This part carries one end of a contactor's turning shaft on a flat steel bar, 30 mm wide, in a dry cabinet. From the centreline of the bar's top face, the shaft's axis lies 53.5 mm up and 20 mm to the rear; its flanged bush has a 12 mm body, pressed in from outside, and the shaft's moulded end begins 6.3 mm inboard of the face under the bush's flange. Two M6 threads in the bar, 8 mm either side of the centreline, lie 17 mm inboard of that same face; the bearing takes up to 100 N toward the bar as the magnet closes, and 12,000 parts are needed a year.

The load runs down toward the bar, so an upright plate with one foot is enough. I use 3 mm DC01, stamped in a progressive die and zinc-plated.

The foot turns inboard under the shaft, with a 2 mm inside radius. Its 6.6 mm holes start almost 9 mm from the bend, so bending does not pull them oval.

The upright leans rearward to reach the axis and ends in a rounded boss with about 6 mm of metal round the bush. The offset of 18 mm from the foot's middle gives 100 x 18 = 1,800 Nmm. Across the 36 mm wide root that is 1,800 / (3 x 36²/6) = 2.8 MPa.

The bush's seat is pierced undersize after bending, with the part located by its foot's underside and holes, and is then reamed, so that its size and position do not depend on the fold. Reaming alone would not do, as a reamer follows the hole it finds. The 3 mm wall leaves 3.3 mm to the shaft's end.

The model, in build123d:

```python
"""Left bracket, drawn with its upright lying in XY.

X runs to the rear from the bar's centreline, Y up from the bar's underside (its top face is at
Y = 10), and Z inboard from the face under the bush's flange. LEFT_X and the first figure of each
of LEFT_BOLTS count along the bar from its middle. PIVOT_Y and PIVOT_Z, named for the whole
contactor's axes, are the shaft axis's X and Y here.
"""

from collections import namedtuple
from math import radians
from build123d import *

BAR_T = 10
PIVOT_Y, PIVOT_Z = 20, 63.5
LEFT_X = -169
BRACKET_T, BRACKET_BEND = 3, 2
LEFT_BOLTS = [(-152, -8), (-152, 8)]
BUSH_D = 12
CUT = Mode.SUBTRACT


def outline(corners):
    """A face through corners (x, y), rounded where one has a radius (x, y, r)."""
    with BuildSketch() as face:
        Polygon(*[corner[:2] for corner in corners], align=None)
        for x, y, radius in (corner for corner in corners if len(corner) == 3):
            fillet(face.vertices().sort_by_distance((x, y, 0))[0], radius)
    return face.sketch


Flat = namedtuple("Flat", "t corners holes windows bends", defaults=((), (), ()))
Bend = namedtuple("Bend", "start end angle radius")


def k_factor(t, radius):
    return 0.38 if radius <= t else 0.43 if radius <= 3 * t else 0.5


def allowance(t, radius, angle=90):
    return radians(abs(angle)) * (radius + k_factor(t, radius) * t)


def flange(t, radius, reach):
    """How far beyond a square outside corner the flat has its bend line, and a point at reach along the flange."""
    return allowance(t, radius) / 2 - radius - t, allowance(t, radius) + reach - 2 * (radius + t)


def blank(flat):
    with BuildPart() as sheet:
        with BuildSketch():
            add(outline(flat.corners))
            for x, y, d in flat.holes:
                with Locations((x, y)):
                    Circle(d / 2, mode=CUT)
            for window in flat.windows:
                add(outline(window), mode=CUT)
        extrude(amount=flat.t)
    return sheet.part


def folded(flat, sheet=None):
    """The flat, or a sheet of its outline that carries forms, with its bends made."""
    sheet = sheet or blank(flat)
    for start, end, angle, radius in reversed(flat.bends):
        line, zone = Vector(end) - Vector(start), allowance(flat.t, radius, angle)
        frame = Plane((Vector(start) + Vector(end)) / 2, x_dir=line, z_dir=(0, 0, 1)).location * Pos(0, -zone / 2)
        parts = sheet.cut(frame * Solid.make_box(line.length + 0.2, zone, flat.t).translate((-line.length / 2 - 0.1, 0, 0))).solids()
        leaf = min(parts, key=lambda part: part.distance_to((frame * Pos(0, zone, flat.t / 2)).position))
        hinge = Axis((frame * Pos(0, 0, flat.t + radius if angle > 0 else -radius)).position, line if angle > 0 else -line)
        section = frame * Face.make_rect(line.length, flat.t, Plane.XZ).translate((0, 0, flat.t / 2))
        swung = leaf.translate(-Plane(frame).y_dir * zone).rotate(hinge, abs(angle))
        sheet = Solid.revolve(section, abs(angle), hinge).fuse(swung, *(part for part in parts if part is not leaf)).clean()
    return sheet


def bracket_foot(reach):
    """Where a point at reach along a bearing bracket's foot lies in its flat."""
    return BAR_T - flange(BRACKET_T, BRACKET_BEND, reach)[1]


FOOT_LINE = BAR_T - flange(BRACKET_T, BRACKET_BEND, 0)[0]
BOSS = [(PIVOT_Y + 16, PIVOT_Z + 6, 12), (PIVOT_Y - 4, PIVOT_Z + 16, 12)]


def left_bracket_flat():
    corners = [(-16, bracket_foot(26), 2), (20, bracket_foot(26), 2), (20, 28, 3), *BOSS, (-16, 32, 5)]
    holes = [(PIVOT_Y, PIVOT_Z, BUSH_D), *[(y, bracket_foot(x - LEFT_X), 6.6) for x, y in LEFT_BOLTS]]
    return Flat(BRACKET_T, corners, holes, bends=[Bend((20, FOOT_LINE), (-16, FOOT_LINE), 90, BRACKET_BEND)])


with BuildPart() as bracket:
    add(folded(left_bracket_flat()))

result = bracket.part
```
